- Job: close a centrifuge tube by hand, in gloves, with 0.6 N·m at most.
- Datum: the tube's rim. The neck's thread lies 0.6 to 5.6 mm below it: right hand, one start, 2 mm pitch, 18.7 mm over the crests and 17.3 mm at the root.
- A filter's flange, 17.2 mm wide and 2.4 mm thick, normally rests on the rim. With the filter out, the cap must seal on the rim itself.
- It carries a foam disc, 18.6 mm wide and 1 mm thick, which seals when squeezed by 0.3 mm and pushes back with about 130 N. The disc must not fall out.
- Neighbours stand in a rack at 24 mm pitch. Rotor lids leave little room above.
- 4 to 30 °C, 70% ethanol.
- Yearly need: 2,000,000.

The cap has to work at two heights, 2.4 mm apart. Its thread therefore runs on to 8.4 mm above the mouth, which leaves 0.5 mm free when the foam is tight on the bare rim. The skirt lands on nothing, so the foam alone ends the travel.

Above the thread is a well 18.3 mm wide. The foam disc is 0.3 mm wider and is pressed in, behind the last thread crest.

HDPE is tough and bears ethanol. The cap is injection moulded on a core that unscrews; the core's end, which forms the well, must spring past the thread crests, 17.5 mm wide, by 0.4 mm a side. The roof is 1.8 mm thick and the whole cap 11 mm high, to stay low under a lid. The outside tapers from 22.7 to 22 mm for draft and leaves 1.3 mm to the next cap in a rack.

For gloves, 72 shallow flutes run up the skirt along the pull of the mould, above a plain 1.2 mm band. The mouth opens to 19.7 mm to lead the thread in.

The model, in CadQuery:

```python
"""Cap, mouth down at z = 0. The tube's rim comes to z = 6.1 with the filter in, and to 8.5 without it.

CAP_Z, THREAD_Z and THREAD_TOP are heights above the tube's lower tip, with the filter in.
"""

from math import atan, degrees
import cadquery as cq

LENGTH = 124
ROOT_R = 0.3  # loaded inside corners
CAP_D, CAP_TOP_D, CAP_H, CAP_EDGE_R = 22.7, 22, 11, 1
CAP_RIM_H = 1.2  # plain band under the grip
FLUTES, FLUTE_R, FLUTE_DEPTH = 72, 0.5, 0.12  # fine ribs of the grip
ROOF, CAP_MOUTH_D, CAP_MOUTH_H = 1.8, 19.7, 0.5
THREAD_D, PITCH, TURNS = 18.9, 2, 2.5  # round form 0.7 deep, right hand, one start; the cap's crests clear the flange
THREAD_SPARE = 0.5  # of the cap's thread is still free when the liner is tight on the bare tube
WELL_D = 18.3  # under the roof: the liner is pressed in, behind the thread's last crest
FLANGE_T = 2.4
CAP_Z = LENGTH - CAP_H
THREAD_Z = CAP_Z + CAP_MOUTH_H
THREAD_TOP = THREAD_Z + TURNS * PITCH
CAP_THREAD_TOP = THREAD_TOP - CAP_Z + FLANGE_T + THREAD_SPARE  # without the insert the cap goes down by the flange's thickness

draft = degrees(atan((CAP_D - CAP_TOP_D) / 2 / CAP_H))
ceiling = CAP_H - ROOF
cap = (
    cq.Workplane("XZ")
    .polyline([
        (CAP_MOUTH_D / 2, 0), (CAP_D / 2, 0), (CAP_TOP_D / 2, CAP_H), (0, CAP_H), (0, ceiling),
        (WELL_D / 2, ceiling), (WELL_D / 2, CAP_THREAD_TOP), (THREAD_D / 2, CAP_THREAD_TOP),
        (THREAD_D / 2, CAP_MOUTH_H),
    ])
    .close()
    .revolve(360, (0, 0, 0), (0, 1, 0))
    .faces(">Z").edges().fillet(CAP_EDGE_R)
    .edges(cq.selectors.NearestToPointSelector((0, 0, ceiling))).fillet(ROOT_R)
)

# Grip
flute = (
    cq.Workplane("XY", origin=(0, 0, CAP_RIM_H))
    .circle(FLUTE_R)
    .extrude(CAP_H)
    .rotate((0, 0, 0), (0, 1, 0), -draft)
    .val()
)
flutes = (
    cq.Workplane("XY")
    .polarArray(CAP_D / 2 + FLUTE_R - FLUTE_DEPTH, 0, 360, FLUTES)
    .eachpoint(lambda loc: flute.moved(loc))
)

result = cap.cut(flutes)
```
